- Takes torque from a reducer to a driven wheel of a garden robot, and carries the wheel.
- Datum: reducer's face; z toward the wheel, in mm.
- Reducer: hexagonal socket, 10.06 across flats, from z 0 to −9.5.
- Bearings: two, bore 12, at z 1 to 7 and z 14 to 20. A lip seal runs on Ø12 from z 21 to 28.
- Wheel hub: steel, hexagonal bore 10.06 across flats, from z 29 to 43. It must be clamped without play and come off for service.
- Loads: 12 N m peak torque; 124 N upward at z 19; 46 N sideways at the tyre's foot, 112 below the axis.
- Wet grass and fertiliser.
- 30,000 a year.

Corrosion under the seal lip would soon make it leak, so I use stainless steel; 303 because it turns freely at 30,000 a year. The axle is turned from bar, and the hexagons are milled.

The journal is 12 mm from z 0 to 29. A 15 mm collar between the bearings, z 7 to 14, fixes the axle endways in both directions. Where the outer hexagon begins, the round journal leaves a shoulder for the hub. The axle ends at z 42, 1 mm inside the hub, so a screw in its M5 thread pulls the hub against that shoulder and not against the axle's end.

The outer hexagon with its threaded hole is the weakest section. Torque gives 12,000 / 178 = 67 MPa in shear. The wheel's loads give 46 × 112 + 124 × 10 = 6,400 N mm, about 65 MPa in bending. Together that is about 135 MPa, against a yield near 240.

The part in build123d (millimetres):

```python
"""Axle."""

import math
from build123d import *

HEX_AF = 10
AXLE_D, AXLE_ENDS, AXLE_JOURNAL, AXLE_COLLAR, AXLE_COLLAR_D, AXLE_TAP = 12, (-9, 42), (0, 29), (7, 14), 15, (11, 14)


def tan(degrees):
    return math.tan(math.radians(degrees))


def cone(x, y, z0, z1, d, draft=0):
    """A round boss or hole of diameter d at z0, narrowing toward z1 by the draft."""
    base, high = Plane((x, y, z0), x_dir=(1, 0, 0), z_dir=(0, 0, z1 - z0)), abs(z1 - z0)
    return Solid.make_cone(d / 2, d / 2 - high * tan(draft), high, base) if draft else Solid.make_cylinder(d / 2, high, base)


def stepped(rows, ease=0.5):
    """The half section of a shaft from rows (diameter, from z), with a chamfer at each end."""
    steps = [(d / 2, z) for (d, z0), (_, z1) in zip(rows, rows[1:]) for z in (z0, z1)]
    (r0, z0), (r1, z1) = steps[0], steps[-1]
    return [(0, z0), (r0 - ease, z0), (r0, z0 + ease), *steps[1:-1], (r1, z1 - ease), (r1 - ease, z1), (0, z1)]


AXLE_ROWS = [(AXLE_D, AXLE_ENDS[0]), (AXLE_COLLAR_D, AXLE_COLLAR[0]), (AXLE_D, AXLE_COLLAR[1]), (AXLE_D, AXLE_ENDS[1])]


def shaft_of(rows, ease=0.5):
    with BuildPart() as shaft:
        with BuildSketch(Plane.XZ):
            Polygon(*stepped(rows, ease), align=None)
        revolve(axis=Axis.Z)
    return shaft.part


def tapped(z, way, d, core, depths):
    """A blind thread and the drilled hole beyond it."""
    thread, drilled = depths
    return [cone(0, 0, z, z + way * thread, d), cone(0, 0, z, z + way * drilled, core)]


with BuildPart() as axle:
    add(shaft_of(AXLE_ROWS, 0.8))
    for end, shoulder in zip(AXLE_ENDS, AXLE_JOURNAL):
        with BuildSketch(Plane.XY.offset(shoulder)):
            Circle(AXLE_D)
            RegularPolygon(HEX_AF / 2, 6, major_radius=False, mode=Mode.SUBTRACT)
        extrude(amount=end - shoulder, mode=Mode.SUBTRACT)
    add(tapped(AXLE_ENDS[1], -1, 5, 4.2, AXLE_TAP), mode=Mode.SUBTRACT)

result = axle.part
```
